This small piece is the upper half of a claw jaw's pivot, on a desk robot. It stands on the body plate's top face, which is the datum for heights. A fixed spigot, 3.47 mm in diameter, rises 4.0 mm through the middle of it. An M2 screw with a 5 mm washer goes down into the spigot's thread and must clamp this piece firmly to the plate.

The jaw's upper plate turns around it. That plate is 1 mm thick, lies between heights 3.3 and 4.3 mm and has a 5.5 mm hole. It must stay free when the screw is tight, yet with little slack, because the jaw is 86 mm long. Sideways load is up to 26 N. Two go into each robot, 600 a year.

The screw's clamping force has to go round the jaw plate, not through it, so the piece is a plain tube, 4.4 mm tall. Its top is 0.1 mm above the jaw plate and 0.4 mm above the spigot. The washer therefore bears on the tube alone.

The outside is 5.46 mm, for 0.04 mm of play in the jaw's hole. The bore is reamed to 3.5 mm, 0.03 mm over the spigot, which centres it. That leaves a wall of nearly 1 mm, on which the washer bears over a ring 0.65 mm wide. At 26 N the jaw plate presses on it with 26 / (5.46 x 1) = 4.8 MPa.

C360 brass turns easily. Outside and bore are cut in one chucking, since any offset between them would tilt the jaw. All four edges are broken by 0.1 mm, and the piece is nickel plated. The cuts allow for the coat, so that 5.46 and 3.5 mm hold after plating. The aluminium plate thus runs on nickel, not on brass, and gets a trace of grease.

The part in OpenSCAD (millimetres):

```openscad
// Pivot sleeve.

$fn = 96;

SHEET = 1.0;
BREAK = 0.1;
EAR_T = 1.6;
BELLY = 22.5;  // under the bottom plate
DECK = BELLY + SHEET;
SHIN_GAP = 6.0;
SHORT_SPACER = SHIN_GAP - EAR_T;  // length of the spacers between a jaw's two plates
JAW_GAP = SHORT_SPACER;
JAW_PLAY = 0.1;
JAW_FLOOR = BELLY - JAW_PLAY;  // top of the lower jaw plates
BUSH_SEAT = 3.5;
PIVOT_SEAT = 5.5;
PIVOT_PLAY = 0.04;  // both plates of a jaw turn on its pivot
PIVOT_D = PIVOT_SEAT - PIVOT_PLAY;
SLEEVE = JAW_FLOOR + JAW_GAP + SHEET + JAW_PLAY - DECK;

// The pivot's screw clamps it, the bottom plate and the pin together. The upper jaw plate turns on it.
module pivot_sleeve() {
    inner = BUSH_SEAT / 2;
    outer = PIVOT_D / 2;
    rotate_extrude()
        polygon([
            [inner + BREAK, 0],
            [outer - BREAK, 0],
            [outer, BREAK],
            [outer, SLEEVE - BREAK],
            [outer - BREAK, SLEEVE],
            [inner + BREAK, SLEEVE],
            [inner, SLEEVE - BREAK],
            [inner, BREAK]
        ]);
}

pivot_sleeve();
```
